- The job: lag the underside of a chiller's water tank, which may be at 10 °C in a humid 35 °C room, so that it doesn't drip on the pump below.
- Datum: centre of the tank's underside, x to the rear, y to the far side.
- The underside is flat, 65 × 43 mm with rounded edges.
- Two hose stems point down at (0, −10) and (22, −10). Each root tapers from 12 to 8.5 mm over the first 6 mm; further down is a 9.6 mm barb. The return hose, 12 mm outside, ends 6 mm below the tank.
- A float switch's M8 nut, 13 mm across flats and 6.8 mm high, sits at (−16, 6). It is tightened before this part goes on. The switch's stem ends 11 mm below the tank, and its leads come out there.
- A 6 mm foam jacket round the tank, 80 × 58 mm outside, ends level with the underside and must close against this part.
- It is fitted from below, before the hoses. 1,500 a year.

Closed-cell foam keeps damp air off the cold floor, and flat pieces are simply die-cut: a sheet with three holes, and two discs that are glued on under one of them.

- **Thickness, 6 mm:** it fills the space between the tank and the end of the return hose. Thicker foam would keep that hose from going fully home.
- **Outline, 76 × 54 mm with 9 mm corners:** about 5 mm wider than the tank's foot on every side. That gives the jacket's lower edge a face to be glued to, and closes the corner where damp air would otherwise reach the tank.
- **Stem holes, 9.5 mm:** they slip over the 9.6 mm barbs with hardly any stretch, then tighten on the thicker part of the roots. The pad so holds itself up without glue on the tank.
- **Nut hole, 15 mm:** it just takes the corners of the 13 mm nut, so the pad lies flat against the floor.
- **Two 27 mm discs under the nut hole, of the same 6 mm foam:** the nut stands 0.8 mm out below the sheet, and the stem 5 mm. Left bare, and nearly as cold as the water, they would drip on the pump in a humid room. The upper disc has the same 15 mm hole, with 6 mm of foam round it, and ends 1 mm below the stem. The lower one is whole but for an 8 mm slit, through which the leads are threaded as the pad goes on. The discs stay 3 mm clear of a 12 mm hose on the nearer stem.

The part in build123d (millimetres):

```python
"""Tank pad. The origin is on the sheet's underside, 6 mm below the brief's datum; the top, at z = 6, lies against the tank.
The discs under the float switch reach down to z = -12."""

from build123d import *

T = 1.5
CAP_X = 213
CAP_Y = 60
TANK_L = 70
TANK_W = 48
TANK_R = 9
STEM_D = 8.5
LAG_T = 6
PUMP_X = 213
PUMP_Y = 50
FLOAT_AT = (-16, 6)
COUPLING_X = (200, 235)
TANK_SPIGOTS = [(x - CAP_X, PUMP_Y - CAP_Y) for x in (PUMP_X, COUPLING_X[1])]


def holes(places, d, depth=3 * T):
    with Locations(*places):
        Hole(d / 2, depth)


def card(w, h, r, thickness, screws=()):
    with BuildPart() as flat:
        with BuildSketch():
            RectangleRounded(w, h, r)
        extrude(amount=thickness)
        if screws:
            holes(screws, 3.2)
    return flat.part


with BuildPart() as pad:
    add(card(TANK_L + LAG_T, TANK_W + LAG_T, TANK_R, LAG_T))
    with Locations((*FLOAT_AT, -LAG_T)):  # two discs, glued on under the float switch; the lower one is slit for its leads
        Cylinder(15 / 2 + LAG_T, 2 * LAG_T)
        Box(8, 0.2, 2 * LAG_T, mode=Mode.SUBTRACT)
    holes(TANK_SPIGOTS, STEM_D + 1, LAG_T)
    holes([FLOAT_AT], 15, LAG_T)  # cuts both ways from z = 0, so through the upper disc too

result = pad.part
```
